Design the inner sheet of a two-part stator core. Sixty make a stack 30 mm high, so 1.2 million are needed a year. The sheet carries the flux of an eight-pole rotor, 27 mm across, which may run 0.1 mm off centre. The field alternates at 200 Hz, or 333 Hz at top speed, and averages about 0.7 T over one tooth's share of the bore.

There are nine teeth, 40 degrees apart. Ready-wound bobbins must slide onto them from outside and rest on a flat 15.2 mm from the axis. Afterwards an outer core is pushed over along the axis. Its notches are 5.36 mm wide, with their floors 25.18 mm from the axis, and they must grip the teeth. The teeth have to keep their places while all this happens.

Sixty sheets in 30 mm means 0.5 mm each, stamped from varnished M400-50A, whose losses suit a few hundred hertz.

Coils that come from outside need teeth without outer tips, so each tooth is a straight bar, 5.4 mm wide. It grips the outer core's notch by 0.02 mm a flank and ends 25.2 mm out. Its flux density is about 0.7 x 9.8 / 5.4 = 1.3 T, short of saturation.

At the bore each tooth widens to a 7.8 mm shoe, which gathers flux and gives the bobbin its flat at 15.2 mm. Bridges 0.5 mm wide join the shoes and hold all nine teeth in one piece. They leak some flux past the coils, so they are no wider than the sheet is thick, about the least that punches cleanly.

The bore is 28 mm, which leaves a 0.5 mm air gap. Corners have 0.25 mm radii, except beside the bobbin's seat.

The model, in FreeCAD:

```python
"""Star lamination."""

import math

import FreeCAD as App
import Part
from FreeCAD import Vector

TEETH, FIRST_TOOTH = 9, 0
SHEET = 0.5
BORE_D = 28
BRIDGE = 0.5
SHOE_AT = 15.2
SHOE_W = 7.8
TOOTH_W = 5.4
TOOTH_TIP = 25.2
PUNCH_R = 0.25


def star_outline():
    """Nine teeth, joined at the bore by thin bridges."""
    ring_r = BORE_D / 2 + BRIDGE
    root_x = math.sqrt(ring_r**2 - (SHOE_W / 2) ** 2)
    pitch = 360 / TEETH
    tooth = [
        Vector(root_x, -SHOE_W / 2, 0),
        Vector(SHOE_AT, -SHOE_W / 2, 0),
        Vector(SHOE_AT, -TOOTH_W / 2, 0),
        Vector(TOOTH_TIP, -TOOTH_W / 2, 0),
        Vector(TOOTH_TIP, TOOTH_W / 2, 0),
        Vector(SHOE_AT, TOOTH_W / 2, 0),
        Vector(SHOE_AT, SHOE_W / 2, 0),
        Vector(root_x, SHOE_W / 2, 0),
    ]
    edges = []
    for i in range(TEETH):
        angle = FIRST_TOOTH + i * pitch
        turn = App.Rotation(Vector(0, 0, 1), angle)
        half = App.Rotation(Vector(0, 0, 1), angle + pitch / 2)
        following = App.Rotation(Vector(0, 0, 1), angle + pitch)
        points = [turn.multVec(p) for p in tooth]
        for start, end in zip(points, points[1:]):
            edges.append(Part.LineSegment(start, end).toShape())
        bridge = Part.Arc(
            points[-1],
            half.multVec(Vector(ring_r, 0, 0)),
            following.multVec(tooth[0]),
        )
        edges.append(bridge.toShape())
    return Part.Face(Part.Wire(edges))


star = star_outline().extrude(Vector(0, 0, SHEET))

# All upright edges are rounded except the inner corners between tooth and shoe
sharp_r = math.hypot(SHOE_AT, TOOTH_W / 2)
corners = [
    e
    for e in star.Edges
    if abs(e.CenterOfMass.z - SHEET / 2) < 0.01
    and abs(math.hypot(e.CenterOfMass.x, e.CenterOfMass.y) - sharp_r) > 0.01
]
star = star.makeFillet(PUNCH_R, corners)

result = star.cut(Part.makeCylinder(BORE_D / 2, SHEET))
Part.show(result)
```
